When a cabinet door on a field robot stands open, a telescopic stay holds it. The stay's fixed end needs an anchor inside the cabinet, at the top of the door opening.

Datum: the pivot's axis, upright, at the seat of its M5 shoulder screw, which goes in from below. The nearest steel is the cabinet's 1.5 mm front sheet, of DC01, whose inner face is 33.5 mm ahead. The opening's upper edge is 14.6 mm above the seat, and the sheet ends at the eave, 61 mm higher. With the door shut, a bar on the door reaches in to 17 mm ahead of the axis, with its top 3.2 mm above the seat, and the door can be lifted another 11 mm.

A gust on the open door pulls the stay with 650 N, 5 mm below the seat, of which about 605 N acts sideways, parallel to the sheet. Dry inside, 80 a year.

The anchor has to come down from above the opening and leave room for the door's bar, so it is a hook: a post over the pivot, and an arm that runs forward to a flat bar behind the sheet.

The arm starts 20 mm above the seat. That clears the opening's edge by 5.4 mm, and the door's bar even when the door is lifted. The post is 16 mm wide, so its front stands 9 mm behind the bar.

The pull is mostly sideways, across the plate, so thickness counts. In 12.7 mm plate the arm, 18 mm high, sees 605 × 23.5 / 484 = 29 MPa in bending at its weld. The pull also acts 34 mm below the arm's middle and twists it, with 605 × 34 / 662 = 31 MPa of shear. Together they count as √(29² + 3 × 31²) = 61 MPa, which S235 takes easily. The same thickness gives room for an M5 thread, 12 mm deep, in the post's lower edge.

The thin sheet alone is too weak to hold the arm. An arm that reached it would turn it with 605 × 33.5 = 20 300 N mm, half to each side. Even if all 61 mm of its height shared that, it would see 10 150 / (61 × 1.52² / 6) = 430 MPa, and DC01 yields at 280 at most. So the arm ends 10 mm short of the sheet, on a flat bar. The cabinet's designer is asked for this bar: S235, 25 × 10 mm and 740 mm long, stitch-welded behind the sheet before the lug goes in, past both sides of the opening and with its lower edge 5 mm above it. There it backs the whole of the arm's end. The screw that holds the stay to the door's bar ends 9.5 mm above the seat, so a shut door can be lifted 10 mm before that screw touches the flat bar. That is 1 mm less than without it, and does no harm. The arm's turning then puts 605 × 23.5 / 2 / 417 = 17 MPa into the bar. The rest of the pull, about 240 N straight ahead, adds 240 × 694 / 4 / 417 = 100 MPa, even if the bar spans the 694 mm wide opening without the sheet's help. S235 takes these 117 MPa. Sheet and bar together are to be tested.

The profile is laser cut in one piece, the thread is tapped, and the arm's end is welded to the bar behind the sheet.

The part in build123d (millimetres):

```python
"""Stay lug. Its origin is the seat of the stay's pivot screw, with y up and x ahead; its arm is welded to a flat bar behind the cabinet's front sheet, over the door's opening."""

from build123d import *

SKIN = 1.52
THICK = 12.7
PITCH = {3: 0.5, 4: 0.7, 5: 0.8, 6: 1, 8: 1.25, 10: 1.5, 12: 1.75, 14: 2, 16: 2}
CAB_Y = 1120
DOOR_PROUD = 9
HINGE_Y = -CAB_Y - 7
STAY_PINS = ((130, 15), (400, 42))
STAY_LUG = (16, 20, 18)  # width of its post, and height and depth of the arm that reaches over the door's rib
STAY_BAR_T = 10  # the flat bar that stiffens the sheet behind the arm
TAP_DEPTH = {3: 8, 4: 11, 5: 12, 6: 12}
WAYS = {"+X": ((0, 1, 0), (1, 0, 0)), "-X": ((0, -1, 0), (-1, 0, 0)), "+Y": ((-1, 0, 0), (0, 1, 0)),
        "-Y": ((1, 0, 0), (0, -1, 0)), "+Z": ((1, 0, 0), (0, 0, 1)), "-Z": ((1, 0, 0), (0, 0, -1))}


def facing(way, x=0, y=0, z=0, turn=0):
    """A place whose z points that way; on an upright face its y points up."""
    return Plane((x, y, z), *WAYS[way]).location * Rot(0, 0, turn)


def outline(points):
    """A face through (x, y) corners; a third number rounds that corner."""
    face = Face(Wire.make_polygon([p[:2] for p in points]))
    for x, y, *radius in points:
        if radius:
            face = face.fillet_2d(radius[0], [face.vertices().sort_by_distance((x, y, 0))[0]])
    return face


def bevelled(profile):
    """The (radius, z) corners of a turned profile; a third number chamfers that corner."""
    corners = []
    for k, (r, z, *size) in enumerate(profile):
        here, beside = Vector(r, z), (profile[k - 1], profile[(k + 1) % len(profile)])
        corners += [here + (Vector(*p[:2]) - here).normalized() * size[0] for p in beside] if size else [here]
    return [(p.X, p.Y) for p in corners]


def half_section(profile):
    return Plane.XZ * outline(bevelled(profile))


def blind_hole(d, depth, tapped=False):
    """A drilled hole down -z at each current place; under a thread the tap drill runs three pitches on."""
    core, end = (d - PITCH[d], depth + 3 * PITCH[d]) if tapped else (d, depth)
    step = [(d / 2, -depth), (core / 2, -depth)] if tapped else []
    add(Solid.revolve(half_section([(0, 0), (d / 2, 0), *step, (core / 2, -end), (0, -end - 0.3 * core)]), 360, Axis.Z), mode=Mode.SUBTRACT)


HINGE_IN = DOOR_PROUD + CAB_Y + HINGE_Y  # the hinge's axis lies so far behind a door's face

(post, rise, arm), reach = STAY_LUG, STAY_PINS[1][1] + HINGE_IN - DOOR_PROUD - SKIN - STAY_BAR_T
with BuildPart() as lug:
    extrude(outline([(-post / 2, 0), (post / 2, 0), (post / 2, rise, 3), (reach, rise), (reach, rise + arm), (-post / 2, rise + arm, 8)]), THICK / 2, both=True)
    with Locations(facing("-Y")):
        blind_hole(5, TAP_DEPTH[5], tapped=True)

result = lug.part
```
